Please design the barrel of our die casting machine's pressure intensifier. It sits between the shot block in front and the cylinder head behind. Distances in mm run rearward from the shot block's face, along a horizontal axis.

- Shot block: centring recess 158 across, 8 deep; four M20 threads, 72 to each side and 72 above and below the axis.
- Piston: 140 across, 70 long, with an 80 ram in front. Its rear end travels from 162 to 62. Seal and guide ring lie within 32 of that end.
- Head: face at 115, bore 170 across down to 162; six M16 threads open forward, 134 to each side, at heights 0 and ±74.
- A valve block hangs 100 above the axis.

Oil at 140 bar drives the piston from behind, 200,000 times a year. Return oil arrives by a G3/4 hose and must reach the piston's front even when it is fully forward. We need 60 a year.

The barrel guides the piston, holds 140 bar and ties the head to the shot block. It is milled from a forged block of 42CrMo4. Pilot, spigot and bore are turned, and the bore is honed for the seal.

The 170 mm spigot enters the head and carries a seal. Under its groove 10 mm of wall remain: 14 MPa x 140 / (2 x 10) = 98 MPa, ignoring the oil outside. The spigot ends at 161, 1 mm short of the floor of the head's bore. If it ended at 162, right on the floor, one even slightly too long would hold the head off its face at 115, and the head's screws would bend the ears. With ±0.3 mm on the spigot's length and on the bore's depth, 0.4 mm of the gap still remains.

The head's screws pull on 36 mm thick ears at the rear. That leaves 79 mm in front of them, enough to bring in an M16x60 screw with its 16 mm head. Four M20 screws through the body take the piston's thrust: 14 MPa x 15,394 mm² = 215 kN, or 54 kN each. The body is 196 mm high and clears the valve block by 2 mm.

As far as 26 mm behind the datum the bore is opened to 144 mm, so return oil gets round the piston to its front. The guide ring stops at 30 mm, short of this recess.

The model, in CadQuery:

```python
"""Intensifier barrel."""

from math import ceil
import cadquery as cq


def pairs(u, v):
    """The four places at plus and minus u, v."""
    return [(a * u, b * v) for a in (-1, 1) for b in (-1, 1)]


def grid(us, vs):
    return [(u, v) for u in us for v in vs]


RUN = 0.08
CLEAR = {4: 4.5, 5: 5.5, 6: 6.6, 8: 9, 10: 11, 12: 13.5, 16: 17.5, 20: 22, 24: 26}  # ISO 273
CAP_HEAD = {4: (7, 3), 5: (8.5, 4), 6: (10, 5), 8: (13, 6), 10: (16, 8), 12: (18, 10), 16: (24, 14), 20: (30, 17), 24: (36, 19)}  # head, key
PIPE = {"G1/8": (9.73, 0.907, 8, 14), "G1/4": (13.16, 1.337, 12, 19), "G1/2": (20.96, 1.814, 14, 27), "G3/4": (26.44, 1.814, 16, 32),
        "G1": (33.25, 2.309, 18, 41), "G1 1/2": (47.8, 2.309, 22, 55), "G2": (59.61, 2.309, 24, 70)}  # ISO 228: diameter, pitch, stud, flats
BOOST_STROKE = 100
SUPPORT_T = 130
BLOCK_X = (SUPPORT_T, 368)
BLOCK_Y = 150
BOOST_BORE = 140
BOOST_PISTON = 70
BOOST_SPIGOT = 170
BOOST_PILOT = 158
BOOST_PILOT_L = 8
RESET_AT = 21
EAR_ROOT_R = 10
BOOST_HEAD_X, BOOST_TIES, BOOST_SCREWS, BOOST_HALF, BOOST_FLANGE_T = (483, 653), pairs(72, 72), grid((-134, 134), (-74, 0, 74)), 98, 36
BOOST_END = BLOCK_X[1] - BOOST_PILOT_L + BOOST_STROKE + BOOST_PISTON


def port_depth(thread):
    """The stud's length, and three pitches for the tap's lead and its chips."""
    _, pitch, stud, _ = PIPE[thread]
    return stud + ceil(6 * pitch) / 2


def make_intensifier_barrel():
    """z = 0 lies on the shot block, in which its pilot centres it; z runs rearward, and y up."""
    flange, floor, start = BOOST_HEAD_X[0] - BLOCK_X[1], BOOST_END - BLOCK_X[1], 0.5 - BOOST_PILOT_L
    end = floor - 1  # the spigot stops short of the floor of the head's bore, so that the head seats on its face
    ear = flange - BOOST_FLANGE_T
    wide = BLOCK_Y - 2

    # the square barrel and its flange's ears, with rounded roots
    body = (
        cq.Workplane("XZ")
        .polyline([
            (-BOOST_HALF, 0), (BOOST_HALF, 0), (BOOST_HALF, ear), (wide, ear),
            (wide, flange), (-wide, flange), (-wide, ear), (-BOOST_HALF, ear),
        ])
        .close()
        .extrude(BOOST_HALF, both=True)
        .edges("|Y")
        .edges(cq.selectors.BoxSelector((-BOOST_HALF - 1, -1, ear - 1), (BOOST_HALF + 1, 1, ear + 1)))
        .fillet(EAR_ROOT_R)
    )

    # pilot and spigot, each with a lead-in chamfer
    pilot_r, spigot_r, lead = (BOOST_PILOT - RUN) / 2, (BOOST_SPIGOT - RUN) / 2, 1.5
    shaft = (
        cq.Workplane("XZ")
        .polyline([
            (0, start), (pilot_r - lead, start), (pilot_r, start + lead), (pilot_r, flange),
            (spigot_r, flange), (spigot_r, end - lead), (spigot_r - lead, end), (0, end),
        ])
        .close()
        .revolve(360, (0, 0, 0), (0, 1, 0))
    )

    r, wider, long = BOOST_BORE / 2, 1.5, 4
    step = RESET_AT + 5  # lets the oil at the step when the piston is right forward
    # the cone of 20 degrees at the bore's mouth opens wider than a free seal
    bore = (
        cq.Workplane("XZ")
        .polyline([
            (0, start), (r + 2, start), (r + 2, step), (r, step),
            (r, end - long), (r + wider, end), (0, end),
        ])
        .close()
        .revolve(360, (0, 0, 0), (0, 1, 0))
    )

    # groove for the spigot's seal, 8 wide and 5 deep
    groove = (
        cq.Workplane("XY", origin=(0, 0, floor - 15 - 4))
        .circle(BOOST_SPIGOT / 2 + 1)
        .circle(BOOST_SPIGOT / 2 - 5)
        .extrude(8)
    )

    body = body.union(shaft).cut(bore).cut(groove)

    # holes for cap screws whose heads sink into the face
    top = cq.Workplane("XY", origin=(0, 0, flange))
    body = (
        body.copyWorkplane(top)
        .pushPoints(BOOST_TIES)
        .cboreHole(CLEAR[20], CAP_HEAD[20][0] + 2, 20 + 1, depth=flange)
    )
    body = body.copyWorkplane(top).pushPoints(BOOST_SCREWS).hole(CLEAR[16], depth=BOOST_FLANGE_T)

    # port for the return oil, which pushes the piston back
    return (
        body.copyWorkplane(cq.Workplane("YZ", origin=(BOOST_HALF, 0, RESET_AT)))
        .pushPoints([(0, 0)])
        .cboreHole(15, PIPE["G3/4"][0], port_depth("G3/4"), depth=BOOST_HALF)
    )


result = make_intensifier_barrel()
```
